A benchtop machine has a round body of rolled steel bands, tied to flat horizontal plates inside it. This part makes the tie at each point.

- Band: 1.2 mm steel, inside radius 238.8 mm, with a 3.4 mm hole whose centre is 6 mm from the plate's face.
- Plate: 4.8 or 7.9 mm aluminium, with a 4.5 mm hole 14 mm in from the band's inner face.
- The part sits on top of some plates and hangs under others.
- One point may have to carry 100 N, along the band or outward.
- Bands come off for service, so the joint must open from outside with a hand tool.
- Indoor use, wiped with disinfectant.
- 16 in each machine, 1,600 a year.

The tie joins a curved wall to a flat plate and must work either way up. A small block does this: 12 mm wide, 12 high and 20 deep, milled from aluminium 6061-T6 and anodised.

The front face is cut to the band's 238.8 mm radius, so the thin sheet is drawn onto a full face and keeps its curve. An M3 thread enters this face at mid-height, 6 mm from top and bottom, which makes one piece serve above and below a plate.

An M4 thread runs right through from top to bottom, 14 mm behind the front face. The M3 hole is 9 mm deep and so stops 3 mm short of it. Behind the M4 thread 4 mm of metal remains, and 4 mm on each side. At 100 N both threads are lightly loaded.

The model, in OpenSCAD:

```openscad
// Rim cleat. Its round face lies on the inside of a band.

$fn = 96;

SHEET_1 = 1.21;
R = 240;
R_IN = R - SHEET_1;
CLEAT_W = 12;
CLEAT_L = 20;
CLEAT_H = 12;
CLEAT_HOLE = 14;

eps = 0.01;

module patch(a0, a1, b0, b1) {
    translate([a0, b0]) square([a1 - a0, b1 - b0]);
}

module rod(d, z0, z1) {
    translate([0, 0, z0]) cylinder(d = d, h = z1 - z0);
}

module cleat() {
    difference() {
        linear_extrude(CLEAT_H)
            intersection() {
                patch(-CLEAT_W / 2, CLEAT_W / 2, -1, CLEAT_L);
                translate([0, R_IN]) circle(R_IN, $fn = 1440);
            }
        translate([0, CLEAT_HOLE, 0])
            rod(4, -eps, CLEAT_H + eps);
        translate([0, 0, CLEAT_H / 2])
            rotate([-90, 0, 0])
                rod(3, -eps, 9);
    }
}

cleat();
```
